When a disposable sensor is pushed into a handheld cell counter, it must click home and stay pressed down on a seal. A sprung pad above it does this. We need 3,000 pads a year.

Heights are from the sensor's top face. The pad's axis is 4.5 mm from the sensor's inner end, which stops against a wall.
- The sensor has a cross notch 0.6 mm deep, centred 4.7 mm from that end. Its flanks rise 1 in 2 from a floor 1 mm wide.
- The sensor's inner end is ramped, starting 0.9 mm below the top face.
- The pad slides in a 5.4 mm hole in a plate, then a 5.5 mm hole in the circuit board above. The board's top is at 2.9 mm.
- Spring: 3.4 mm outside, rate 2.8 N/mm, free length 10.4 mm. Its upper end is fixed at 8.9 mm.
- With no sensor in place the pad must stay in its hole, low enough for the ramp to lift it.
- It slides dry at every count.

The pad is round, so it can be dropped in at any angle. Acetal slides dry on the sensor and in the guide.

A flange 6.4 mm across rests on the board when the port is empty. The pad's tip then hangs 0.75 mm below the sensor's top face, and the ramp, which starts at 0.9 mm, gets under it. The nub is 0.8 mm high, so the 5.2 mm body stays just clear of the sensor.

The nub has the notch's own slope of 1 in 2 and a 1 mm flat tip. The axis is 0.2 mm nearer the sensor's end than the notch's centre, so the nub drops 0.5 mm and rests on the flank on that side, without reaching the floor. There it pushes the sensor down and also home against the wall.

The spring stands in a cup 3 mm deep, with 0.12 mm round it. With the sensor home it is 7.75 mm long and gives 2.8 × (10.4 − 7.75) = 7.4 N.

The part in CadQuery (millimetres):

```python
"""Pressure pad. Origin at the tip of its nub, which climbs the sensor's ramp and drops into its notch over the last millimetre.

BOARD_Z, BOARD_TOP, PAD_FOOT, PAD_SEAT and SPRING_SEAT are heights from a level 0.3 mm above the sensor's top face.
"""

import cadquery as cq

BOARD_T = 1.2
BOARD_Z = 1.4
BOARD_TOP = BOARD_Z + BOARD_T
PAD_D, PAD_FLANGE_D, PAD_FOOT, PAD_SEAT, SPRING_SEAT = 5.2, 6.4, -1.05, 0.6, 8.6
NUB_R = 0.5
NUB_H = 0.8
NUB_RUN = 2
PORT_SPRING = {"wire": 0.5, "outer": 3.4, "active_coils": 8, "free_length": 10.4, "fitted_length": SPRING_SEAT - PAD_SEAT}

flange, seat, cup = BOARD_TOP - PAD_FOOT, PAD_SEAT - PAD_FOOT, PORT_SPRING["outer"] / 2 + 0.12
pad = (
    cq.Workplane("XZ")
    .polyline([
        (0, 0), (NUB_R, 0), (NUB_R + NUB_RUN * NUB_H, NUB_H), (PAD_D / 2, NUB_H), (PAD_D / 2, flange),
        (PAD_FLANGE_D / 2, flange), (PAD_FLANGE_D / 2, flange + 1),
        (cup + 0.04, flange + 1), (cup, seat), (0, seat),
    ])
    .close()
    .revolve(360, (0, 0, 0), (0, 1, 0))
)

result = pad
```
